- The rear pivot of the two upper links of a crawler's camera lift. It also brings a gas spring's help to them.
- Distances are from the centre plane, the same on both sides.
- Plain polymer bushes of 12 mm bore, at 22 to 33.
- Link plates, 4 mm thick, at 38.2 to 42.2. Each has an 8 mm square hole and must turn with the shaft.
- A spring lever with a 12 mm bore fills the middle, out to 21.8. Its 4 mm cross pin lies at 15 on one side, at right angles to the links' length; the links' square holes have two sides along that length.
- The spring pushes with 350 N, 13 mm off the axis at most. Each link pulls with about 150 N.
- Swings through 84°, open to sewage.
- It goes in from one side, through bushes and lever.
- 150 a year.

Entry from one side means that nothing may stand above the bushes' 12 mm bore. The shaft is therefore plain, 11.95 mm in diameter and 84.2 mm long, and everything that turns with it is cut into it.

Each end is milled to a 7.97 mm square, whose corners just fit within the round. The squares start at 38.2, so the links bear on a shoulder. They end 0.1 mm inside the links' outer faces, so a washer under an M4 screw clamps the plate and not the shaft. The end threads are 9 mm deep.

The spring gives at most 350 x 0.013 = 4.6 N m. If one link took all of it, the square with its tapped hole would see about 45 MPa in torsion. The cross pin's 4 mm hole goes right through at 15 mm.

Sewage reaches the shaft, so it is 303 stainless, turned and then ground where the polymer bushes run.

The part in CadQuery (millimetres):

```python
"""Upper shaft."""

import cadquery as cq

SIDES = (-1, 1)  # left, right
PITCH = 0.7
RUN = 0.05
SLIP = 0.03
BOSS_OUT = 33
LINK_T = 4
LINK_PLAY = 0.2
SLEEVE_HEAD = 5
UPPER_IN = BOSS_OUT + SLEEVE_HEAD + LINK_PLAY
SHAFT_D = 12
SHAFT_SQUARE = 8
SHAFT_TAP = (4, 9)
LEVER_PIN = 15

d, end = SHAFT_D - RUN, UPPER_IN + LINK_T - 0.1
across = SHAFT_SQUARE - SLIP
size, depth = SHAFT_TAP

shaft = cq.Workplane("XY").circle(d / 2).extrude(end, both=True).faces("|Z").edges().chamfer(0.6)

# A square at each end
for s in SIDES:
    flats = (
        cq.Workplane("XY", origin=(0, 0, s * UPPER_IN))
        .circle(d / 2 + 1)
        .rect(across, across)
        .extrude(s * (end - UPPER_IN))
    )
    shaft = shaft.cut(flats)

# Tapped holes; a blind one is drilled two pitches deeper.
for face in ("<Z", ">Z"):
    shaft = shaft.faces(face).workplane(origin=(0, 0, 0)).cboreHole(size - PITCH, size, depth, depth + 2 * PITCH)

# Lever pin hole
pin = cq.Workplane("XZ", origin=(0, 0, LEVER_PIN)).circle(4 / 2).extrude(SHAFT_D, both=True)

result = shaft.cut(pin)
```
